Shaft for a servo motor: 42 N m peak, 3,000 rpm, 1,500 N sideways at its tip. 6,000 a year. Datum: flange face, z rearward.

- Tip at z -25. Pinion shank: 1:10 taper, 14 at the mouth, drawn in by an M8 screw at 25 kN.
- Oil seal for 28 mm, z -14.5 to -7.5.
- Bearing 6206 (bore 30), z -3 to 13, takes thrust both ways.
- Rotor core, bore 35 with a tongue 5.9 mm wide that reaches in to 16.2 from the axis, z 36 to 148; a balance ring, bore 34.97 and 5 wide, at each end.
- Brake hub, bore 25, z 156 to 178, key 8 x 7 x 20; 23 N m. The brake's body has a 30 bore.
- Bearing 6204 (bore 20), z 216 to 230.
- Resolver rotor, bore 12, z 234 to 250, key 3 x 3 x 10, held by an M4 screw. It must keep its angle to the core.

All but the front bearing, seal and pinion go on from the rear.

Since most parts arrive from the rear, the diameters fall that way from a 38 mm shoulder: 35.06 for the core, 31, 24.98 for the hub, 20.012 and 11.98. Each part slides freely until it reaches the diameter it fits.

Bending peaks in the front bearing: 1,500 N x 30 mm on a 30 mm section gives 17 MPa. The taper asks more. At 25 kN and friction of 0.12 it holds about 110 N m, but it stretches the 25 mm nose with roughly 310 MPa at the mouth. That calls for 42CrMo4, turned from bar.

The seal's track is hardened; bearing seats and taper are ground. The bearing seats are 0.012 tight, and three circlip grooves hold both bearings and the hub.

All keyways lie in one line, which sets the resolver to the core. The tail ends at z 249.5, half a millimetre inside the resolver's rotor, so that its screw clamps the rotor and not the shaft.

The model, in build123d:

```python
"""Shaft."""

import math
from build123d import *

SHAFT_TIP = -25
FLANGE_T = 16
HOUSING_L = 180
REAR_AT = FLANGE_T + HOUSING_L
PITCH = {3: 0.5, 4: 0.7, 5: 0.8, 8: 1.25, 10: 1.5, 25: 1.5}
SEAL_D = 28
FRONT_BEARING, FRONT_BEARING_AT = (30, 62, 16, 40), -3  # 6206: bore, outside, width, inner ring
RETAINER_AT = FRONT_BEARING_AT + FRONT_BEARING[2]
STACK_AT, STACK_L = 36, 112
STACK_END = STACK_AT + STACK_L
CORE_BORE = 35
CORE_PRESS = 0.06
CORE_KEYWAY_W = 6
CORE_KEYWAY_FLOOR = 16
BALANCE_T = 5
REAR_BEARING, REAR_BEARING_AT = (20, 47, 14, 28.6), 216  # 6204
HUB_AT, HUB_BORE, HUB_L = 156, 25, 22  # its end stays clear of the armature when the lining is worn
KEY_W = 8
KEY_L = 20
KEY_IN_SHAFT = 4
KEY_PRESS = 0.02  # P9
RESOLVER_SEAT = 38
RESOLVER_AT = REAR_AT + RESOLVER_SEAT
RESOLVER_L = 16
RESOLVER_BORE = 12
TAIL_KEY_W = 3
TAIL_KEY_L = 10
TAIL_KEY_IN_SHAFT = 1.8
STUB_D, STUB_END, STUB_BORE, STUB_BORE_L, STUB_TAPER, PINION_TAP = 25, -16, 14, 25, 1 / 10, 16  # taper and depths
TAPER_RELIEF_D, TAPER_RELIEF_W = 12.4, 2
TRACK_END, SHOULDER_D, NECK_D, BRAKE_NECK_D = -7, 38, 31, 24.6
SHAFT_END = RESOLVER_AT + RESOLVER_L - 0.5  # short of the resolver's end, so that the washer clamps it
BEARING_PRESS, SHAFT_PLAY = 0.012, 0.02  # about the mean fit of k5 in a bearing's bore, and of g6 in an H7 bore
FRONT_CLIP = (28.6, 1.6, 1.5, 5, 3.5, 4.2)  # DIN 471 30 x 1.5: groove, its width, thickness, lug, back, gap
HUB_CLIP = (23.9, 1.3, 1.2, 4.4, 3, 4.2)  # DIN 471 25 x 1.2
REAR_CLIP = (19, 1.3, 1.2, 4, 2.6, 3.6)  # DIN 471 20 x 1.2
HUB_CLIP_AT, REAR_CLIP_AT = HUB_AT + HUB_L, REAR_BEARING_AT + REAR_BEARING[2]
CENTRE_D, TAIL_TAP = 6, 10  # a centre hole with an M4 thread


def tan(angle):
    return math.tan(math.radians(angle))


def outline(points, plane=Plane.XY):
    """A closed outline through (x, y) or (x, y, corner radius)."""
    with BuildSketch(plane) as sketch:
        with BuildLine():
            Polyline(*[p[:2] for p in points], close=True)
        make_face()
        for x, y, radius in (p for p in points if len(p) > 2):
            fillet(sketch.vertices().sort_by_distance((x, y, 0))[0], radius)
    return sketch.sketch


def section(points):
    """Half a section through the axis, from (radius, z) or (radius, z, corner radius)."""
    return outline(points, Plane.XZ)


def tube(inside, outside, z0, z1):
    return section([(inside / 2, z0), (outside / 2, z0), (outside / 2, z1), (inside / 2, z1)])


def bore_cut(path, stock=0):
    """All inside a turned outline."""
    way = math.copysign(stock, path[0][1] - path[-1][1])
    start = [(0, path[0][1] + way), (path[0][0], path[0][1] + way)] if stock else [(0, path[0][1])]
    return section([*start, *path, (0, path[-1][1])])


def drilled(d, z, way, deep, thread_deep=0):
    """A blind hole from the face at z with its drill point; with thread_deep, tapped to that depth."""
    core = (round(d - PITCH[d], 1) if thread_deep else d) / 2
    wall = [(d / 2, 0), (d / 2, thread_deep), (core, thread_deep)] if thread_deep else [(core, 0)]
    with BuildPart() as hole:
        revolve(section([(r, z + way * a) for r, a in [(0, 0), *wall, (core, deep), (0, deep + core / tan(70))]]), Axis.Z)
    return hole.part


def tap_drill_depth(d, thread_deep):
    return thread_deep + 2 * PITCH[d]


def tapped(d, z, way, thread_deep):
    return drilled(d, z, way, tap_drill_depth(d, thread_deep), thread_deep)


def through(d, z0, z1):
    with BuildPart() as hole:
        revolve(tube(0, d, z0, z1), Axis.Z)
    return hole.part


def step(d, z, way, lead=0.5, long=0.5):
    """The chamfered start of a diameter at z."""
    return [(d / 2 - lead, z), (d / 2, z + way * long)]


FRONT_JOURNAL_D, REAR_JOURNAL_D = FRONT_BEARING[0] + BEARING_PRESS, REAR_BEARING[0] + BEARING_PRESS
CORE_SEAT_D, HUB_SEAT_D, TAIL_D = CORE_BORE + CORE_PRESS, HUB_BORE - SHAFT_PLAY, RESOLVER_BORE - SHAFT_PLAY
SHOULDER_END, CORE_SEAT_END, HUB_SEAT_END = STACK_AT - BALANCE_T, STACK_END + BALANCE_T + 2, HUB_CLIP_AT + 3
SHAFT_FRONT_PATH = [
    *step(STUB_D, SHAFT_TIP, 1, 0.8, 0.8), (STUB_D / 2, STUB_END), (SEAL_D / 2 - 0.8, STUB_END), (SEAL_D / 2, STUB_END + 1.5), (SEAL_D / 2, TRACK_END),
    *step(FRONT_JOURNAL_D, TRACK_END, 1, 0.3, 0.3), (FRONT_JOURNAL_D / 2, RETAINER_AT), *step(SHOULDER_D, RETAINER_AT, 1), (SHOULDER_D / 2, SHOULDER_END),
]
SHAFT_REAR_PATH = [
    *step(TAIL_D, SHAFT_END, -1), (TAIL_D / 2, RESOLVER_AT), *step(REAR_JOURNAL_D, RESOLVER_AT, -1), (REAR_JOURNAL_D / 2, REAR_BEARING_AT),
    *step(BRAKE_NECK_D, REAR_BEARING_AT, -1, 0.2, 0.2), (BRAKE_NECK_D / 2, HUB_SEAT_END + 1), (HUB_SEAT_D / 2, HUB_SEAT_END), (HUB_SEAT_D / 2, HUB_AT),
    *step(NECK_D, HUB_AT, -1), (NECK_D / 2, CORE_SEAT_END), *step(CORE_SEAT_D, CORE_SEAT_END, -1, 0.5, 1.5), (CORE_SEAT_D / 2, SHOULDER_END),
]
STUB_FLOOR = SHAFT_TIP + STUB_BORE_L
TAPER = [((STUB_BORE - STUB_TAPER * deep) / 2, SHAFT_TIP + deep) for deep in (0.8, STUB_BORE_L)]
STUB_BORE_PATH = [(STUB_BORE / 2 + 0.8, SHAFT_TIP), *TAPER]
SHAFT_GROOVES = [
    (FRONT_CLIP[0], FRONT_BEARING_AT - FRONT_CLIP[1], FRONT_BEARING_AT), (HUB_CLIP[0], HUB_CLIP_AT, HUB_CLIP_AT + HUB_CLIP[1]),
    (REAR_CLIP[0], REAR_CLIP_AT, REAR_CLIP_AT + REAR_CLIP[1]),
]
KEY_AT, KEY_FLOOR = HUB_AT + HUB_L / 2, HUB_BORE / 2 - KEY_IN_SHAFT
TAIL_KEY_AT, TAIL_KEY_FLOOR = RESOLVER_AT + RESOLVER_L / 2, RESOLVER_BORE / 2 - TAIL_KEY_IN_SHAFT
CORE_KEYWAY = (STACK_AT - CORE_KEYWAY_W / 2 - 0.5, CORE_SEAT_END + CORE_KEYWAY_W / 2 + 0.5)  # open to the rear
KEYWAYS = [  # middle, length, width, floor; all in one line, which clocks the resolver to the magnets
    (sum(CORE_KEYWAY) / 2, CORE_KEYWAY[1] - CORE_KEYWAY[0], CORE_KEYWAY_W, CORE_KEYWAY_FLOOR),
    (KEY_AT, KEY_L, KEY_W - KEY_PRESS, KEY_FLOOR), (TAIL_KEY_AT, TAIL_KEY_L, TAIL_KEY_W - KEY_PRESS, TAIL_KEY_FLOOR),
]

with BuildPart() as shaft:
    revolve(section([(0, SHAFT_TIP), *SHAFT_FRONT_PATH, *SHAFT_REAR_PATH[::-1], (CENTRE_D / 2, SHAFT_END), (0, SHAFT_END - CENTRE_D / 2 / tan(30))]), Axis.Z)
    for d, z0, z1 in SHAFT_GROOVES:
        revolve(tube(d, SHOULDER_D, z0, z1), Axis.Z, mode=Mode.SUBTRACT)
    revolve(bore_cut(STUB_BORE_PATH), Axis.Z, mode=Mode.SUBTRACT)
    add(through(TAPER_RELIEF_D, STUB_FLOOR - TAPER_RELIEF_W, STUB_FLOOR), mode=Mode.SUBTRACT)
    add(tapped(8, STUB_FLOOR, 1, PINION_TAP), mode=Mode.SUBTRACT)
    add(tapped(4, SHAFT_END, -1, TAIL_TAP), mode=Mode.SUBTRACT)
    for middle, length, width, floor in KEYWAYS:
        with BuildSketch(Plane.YZ.offset(floor)):
            with Locations((0, middle)):
                SlotOverall(length, width, rotation=90)
        extrude(amount=KEY_W, mode=Mode.SUBTRACT)

result = shaft.part
```
